This is the main body of a bench mini centrifuge, 20,000 a year; it encloses mains parts, gets dripped on and is wiped with ethanol. Heights are from the bench, distances from the spin axis. A 150 g drive hangs on three even mounts, one rearmost, 8 mm tall with undersides at 40.8 mm, 30 mm out; its rubber collar needs a 42 mm hole. Tube tips sweep a 49 mm radius at 56.3 mm. The lid's 2.5 mm hinge pin lies 68 mm behind, 36.5 mm up, and can see 300 N. In front, the lid's edge dips to 26.5 mm at a radius of 68 to 70 mm, where a 5 mm hook and two 8.4 mm pegs, 18.4 mm either side, meet it from inside. A 26.5 x 4.6 mm button sits at 17.2 mm. Base screws arrive 55 mm out diagonally, at 40 mm. Inlet (20 x 12 mm) and switch (19 x 12.7 mm) sit at the rear, 15 mm either side, at 16 mm. A clip for their leads is screwed on from below, 52 mm behind the axis, at 35 mm.

Mains inside and 20,000 a year point to an injection-moulded shell in flame-retardant ABS, 2.2 mm thick. The deck is a dish at 51 mm with a rim at 52.5 mm, so it holds a few millilitres around the rubber collar and still clears the tube tips by almost 4 mm.

Between skirt and deck wall runs a channel for the lid's edge. Hook and pegs reach it through three windows in the deck wall. Each window runs down through the channel's floor and widens on the way, so the mould's core forms it from below. Three smaller openings in the skirt, in front of the windows, take a slide from the front, as does the button's slot.

The 300 N at the hinge bears on the rear wall, so eight ribs of 1.3 mm run from that wall up into the deck. Mounts, base screws and the leads' clip get bosses hanging from the deck, with 2.3 mm pilot holes for tapping screws. A hood standing 6 mm out leads drips past inlet and switch.

CAD program (CadQuery, mm):

```python
"""Housing."""

from math import cos, radians, sin, tan
import cadquery as cq

WALL, RIB, PLAY = 2.2, 1.3, 0.3
PILOT = 2.3
SKIRT_Z, DISH_Z, DECK_Z = 5, 51, 52.5
SKIRT = [(80, SKIRT_Z), (76.9, 20), (70.3, 44)]  # an arc, (r, z)
FLANK_X, FLANK_R, FLANK_LEAN = 75, 110, 7.5
BACK_Y = 65
DECK_BACK_Y = 59.5
BACK_LEAN = 2
RIM_Y, RIM_Z, RIM_R = -10, 43.5, 310  # crest and radius of the arched seam under the lid
CEILING_Z = DISH_Z - WALL
DECK = [(0, DISH_Z), (36, DISH_Z, 2), (40.5, DECK_Z, 2), (58, DECK_Z, 8), (64.5, 48.3, 1.5), (65.6, SKIRT_Z), (0, SKIRT_Z)]
DECK_ROOM = [(0, CEILING_Z), (36.5, CEILING_Z), (41, DECK_Z - WALL), (57.3, DECK_Z - WALL, 6), (62.3, 47.1, 1), (63.4, SKIRT_Z), (0, SKIRT_Z)]
DECK_HOLE_R = 21
CHANNEL_R, CHANNEL_UNDER_Z = 70, 23.2
PEG_X, PEG_Z, PEG_R = 18.4, 32.5, 4.2
ARCH_Z, ARCH_R = 31.8, 4.1
WINDOW_W, WINDOW_H, WINDOW_Z = 5.4, 4, 31.6
TOWER_R, TOWER_Z = 55, 40
PANEL_Z, INLET_X, MAINS_SWITCH_X = 16, -15, 15
HOOD_W, HOOD_H, HOOD_T, HOOD_OUT = 55, 16, 1.9, 6
CLAMP_Y = 52
CLAMP_Z = 35
INLET, MAINS_SWITCH = (20, 12), (19, 12.7)  # their bodies in the rear wall
TONGUE_OUT = 69.6
TONGUE_Z = 26.5
TONGUE_SLOPE = 29
HINGE_Y = 68
HINGE_Z = 36.5
PIN_L = 55
PIN_HOLE = 2.6
LUG_W = 9
BRACE_X, BRACE_Y, BRACE_Z = (11.5, 16.5, 21.5, 26.5), 50, 26
BUTTON_W = 26.5
BUTTON_H = 4.6
BUTTON_Z = 17.2
LATCH_W = 5
HOOK_TOP = 38.3
MOUNT_R = 30
MOUNT_H = 8
POST_D = 5.8
SIDES = (-1, 1)


def ring(radius, count, start):
    return [(radius * cos(radians(start + 360 * k / count)), radius * sin(radians(start + 360 * k / count))) for k in range(count)]


TOWERS, MOUNTS = ring(TOWER_R, 4, 45), ring(MOUNT_R, 3, 90)


def back_y(z, y=BACK_Y):
    return y + (HINGE_Z - z) * tan(radians(BACK_LEAN))


def panel(x):
    """A place on the rear wall, z outward."""
    lean = radians(BACK_LEAN)
    return cq.Plane(origin=(x, back_y(PANEL_Z), PANEL_Z), xDir=(1, 0, 0), normal=(0, cos(lean), sin(lean)))


def outline(points):
    """A face through corners (u, v); a third number rounds that corner."""
    corners = [p[:2] for p in points]
    face = cq.Sketch().polygon(corners + corners[:1])
    for u, v, radius in (p for p in points if len(p) == 3):
        face = face.reset().vertices(cq.selectors.NearestToPointSelector((u, v, 0))).fillet(radius)
    return face.reset()


def turned(points):
    """An outline (r, z) revolved about z."""
    return cq.Workplane("YZ").placeSketch(outline(points)).revolve(360, (0, 0, 0), (0, 1, 0))


def across(points, width=240):
    """An outline (y, z) extruded to both sides along x."""
    return cq.Workplane("YZ").polyline(points).close().extrude(width / 2, both=True)


def flared(work, w, h, length, angle):
    """A rectangle extruded from a workplane, widening with sharp corners."""
    grow = 2 * length * tan(radians(angle))
    return work.rect(w, h).workplane(offset=length).rect(w + grow, h + grow).loft(ruled=True)


def behind(y):
    return across([(back_y(0, y), 0), (120, 0), (120, 120), (back_y(120, y), 120)])


def under_rim(drop=0):
    return cq.Workplane("YZ", origin=(0, RIM_Y, RIM_Z - RIM_R)).circle(RIM_R - drop).extrude(120, both=True)


def under_tongue(drop=0):
    rise = lambda y: TONGUE_Z - drop + (y + TONGUE_OUT) * tan(radians(TONGUE_SLOPE))
    return across([(-90, 0), (90, 0), (90, rise(90)), (-90, rise(-90))])


def arch(work, radius, top, bottom):
    """A round-topped opening whose sides have draft."""
    x, y = radius * cos(radians(2)), top - radius + radius * sin(radians(2))
    foot = radius + (top - radius - bottom) * tan(radians(2))
    return work.moveTo(foot, bottom).lineTo(x, y).threePointArc((0, top), (-x, y)).lineTo(-foot, bottom).close()


def skirt(inset=0):
    """The round skirt with its flattened flanks and back."""
    low, middle, high = [(r - inset, z) for r, z in SKIRT]
    body = (
        cq.Workplane("YZ")
        .moveTo(0, SKIRT_Z)
        .lineTo(*low)
        .threePointArc(middle, high)
        .lineTo(0, SKIRT[-1][1])
        .close()
        .revolve(360, (0, 0, 0), (0, 1, 0))
    )
    side, radius = FLANK_X - inset, FLANK_R - inset
    (mx, my), (fx, fy) = [(FLANK_X - FLANK_R + radius * cos(radians(a)), -radius * sin(radians(a))) for a in (30, 60)]
    flanks = (
        cq.Workplane("XY", origin=(0, 0, SKIRT_Z))
        .moveTo(fx, fy)
        .threePointArc((mx, my), (side, 0))
        .threePointArc((0, side), (-side, 0))
        .threePointArc((-mx, my), (-fx, fy))
        .close()
        .extrude(DECK_Z, taper=FLANK_LEAN)
    )
    return body.intersect(flanks).cut(behind(BACK_Y - inset))


def deck(profile, back):
    return turned(profile).cut(behind(back))


def crescent(profile, drop):
    """The front part of a ring, whose underside slopes like the lid's tongue."""
    return turned(profile).cut(under_tongue(drop))


def housing_outside():
    return (
        skirt()
        .intersect(under_rim())
        .faces(">Z")
        .edges()
        .fillet(0.6)
        .cut(crescent([(60, 24), (CHANNEL_R - 0.2, 24), (CHANNEL_R + 0.1, 45), (60, 45)], 1))
        .union(deck(DECK, DECK_BACK_Y))
    )


def housing_room():
    return (
        skirt(WALL)
        .intersect(under_rim(WALL))
        .cut(crescent([(60, CHANNEL_UNDER_Z), (CHANNEL_R + 0.9, CHANNEL_UNDER_Z), (CHANNEL_R + 1.1, 29), (78, 29), (78, 45), (60, 45)], 3.5))
        .union(deck(DECK_ROOM, DECK_BACK_Y - WALL))
    )


def front_openings():
    """Two half-round holes and a window into the channel, and the button's slot."""
    length, angle = 30, 1
    drop = length * tan(radians(angle))
    pins = (
        cq.Workplane("XZ", origin=(0, -65.5, 0))
        .pushPoints([(side * PEG_X, ARCH_Z) for side in SIDES])
        .circle(ARCH_R)
        .extrude(length, taper=-angle)
        .intersect(across([(-65.5, ARCH_Z), (-65.5, 50), (-65.5 - length, 50), (-65.5 - length, ARCH_Z - drop)]))
    )
    window = flared(cq.Workplane("XZ", origin=(0, -69, WINDOW_Z)), WINDOW_W, WINDOW_H, length, angle)
    button = (
        cq.Workplane("XZ", origin=(0, -72, BUTTON_Z))
        .placeSketch(cq.Sketch().rect(BUTTON_W + PLAY, BUTTON_H + PLAY).vertices().fillet(1.1).reset())
        .extrude(length, taper=-angle)
    )
    return pins.union(window).union(button)


def rear_openings():
    pins = cq.Workplane("XY")
    for x, (w, h) in ((INLET_X, INLET), (MAINS_SWITCH_X, MAINS_SWITCH)):
        pins = pins.union(flared(cq.Workplane(panel(x)).workplane(offset=-WALL - 0.3), w + 0.1, h + 0.1, 6, 3))
    return pins


BOSSES = [(TOWERS, 6.2, TOWER_Z, 10), (MOUNTS, POST_D - 0.1, CEILING_Z - MOUNT_H, MOUNT_H + 0.5), ([(0, CLAMP_Y)], 5.8, CLAMP_Z, 15)]  # places, diameter, end, depth of the pilot hole


def braces(back, height):
    """The row of ribs from BRACE_Y to the given y."""
    rib = flared(cq.Workplane("XY", origin=(0, (BRACE_Y + back) / 2, BRACE_Z)), RIB, back - BRACE_Y, height, 0.5)
    row = cq.Workplane("XY")
    for side in SIDES:
        for x in BRACE_X:
            row = row.union(rib.translate((side * x, 0, 0)))
    return row


def housing_fittings():
    """Bosses and ribs that hang from the deck"""
    # braces lead the hinge's load into the deck
    hung = braces(DECK_BACK_Y - 1.5, DECK_Z - BRACE_Z)
    for places, d, z, _ in BOSSES:
        hung = hung.union(cq.Workplane("XY", origin=(0, 0, z)).pushPoints(places).circle(d / 2).extrude(DECK_Z - z, taper=-0.5))
    hung = hung.intersect(turned([(0, 0), (63.5, 0), (63.5, 47.5), (57, DECK_Z - 1), (41, DECK_Z - 1), (36, DISH_Z - 1), (0, DISH_Z - 1)]))
    # the braces run on under the ledge, to the rear wall, on which the open lid leans and the lugs stand
    return hung.union(braces(BACK_Y - 1, 8.3))


def hinge_bore(d, length=PIN_L + 2):
    return cq.Workplane("YZ", origin=(0, HINGE_Y, HINGE_Z)).circle(d / 2).extrude(length / 2, both=True)


housing = (
    housing_outside()
    .cut(housing_room())
    .union(housing_fittings())
    .cut(cq.Workplane("XY").cylinder(2 * DECK_Z, DECK_HOLE_R))
)

# hinge lugs
lug = outline([(BACK_Y - 1, BRACE_Z), (HINGE_Y + 3.4, 33.4, 3), (HINGE_Y + 3.2, HINGE_Z + 3.3, 3), (BACK_Y - 0.2, HINGE_Z + 3.3, 3), (BACK_Y - 1, 33)])
for side in SIDES:
    housing = housing.union(
        cq.Workplane("YZ", origin=(side * (PIN_L - LUG_W) / 2, 0, 0)).placeSketch(lug).extrude(LUG_W / 2, both=True)
    )
housing = housing.cut(hinge_bore(PIN_HOLE))

# a hood leads what runs down the back past the inlet and the mains switch
inner_x, inner_y, hood_end = HOOD_W / 2, HOOD_H / 2, HOOD_H / 2 - 2.5
hood = outline([
    (-inner_x - HOOD_T, hood_end),
    (-inner_x - HOOD_T, -inner_y - HOOD_T, 2 + HOOD_T),
    (inner_x + HOOD_T, -inner_y - HOOD_T, 2 + HOOD_T),
    (inner_x + HOOD_T, hood_end),
    (inner_x, hood_end),
    (inner_x, -inner_y, 2),
    (-inner_x, -inner_y, 2),
    (-inner_x, hood_end),
])
housing = housing.union(
    cq.Workplane(panel(0)).workplane(offset=-0.5).placeSketch(hood).extrude(HOOD_OUT + 0.5, taper=3.5)
)

# windows in the deck's wall for the two pegs and the hook
windows = cq.Workplane("XY")
for side in SIDES:
    windows = windows.union(
        arch(cq.Workplane("XZ", origin=(side * PEG_X, -56, 0)), PEG_R + 0.5, PEG_Z + PEG_R + PLAY, 22).extrude(16)
    )
for w, h in ((LATCH_W + 4 * PLAY, HOOK_TOP + PLAY - 22), (LATCH_W + 7, 6.5)):
    windows = windows.union(
        cq.Workplane("XZ", origin=(0, -61.8, 22 + h / 2)).placeSketch(cq.Sketch().trapezoid(w, h, 89)).extrude(16)
    )
housing = housing.cut(windows.intersect(cq.Workplane("XY").cylinder(2 * DECK_Z, CHANNEL_R - PLAY)))

housing = housing.cut(front_openings()).cut(rear_openings())

# pilot holes
for places, _, z, depth in BOSSES:
    housing = housing.cut(
        cq.Workplane("XY", origin=(0, 0, z)).pushPoints(places).circle(PILOT / 2).extrude(depth, taper=0.5)
    )

result = housing
```
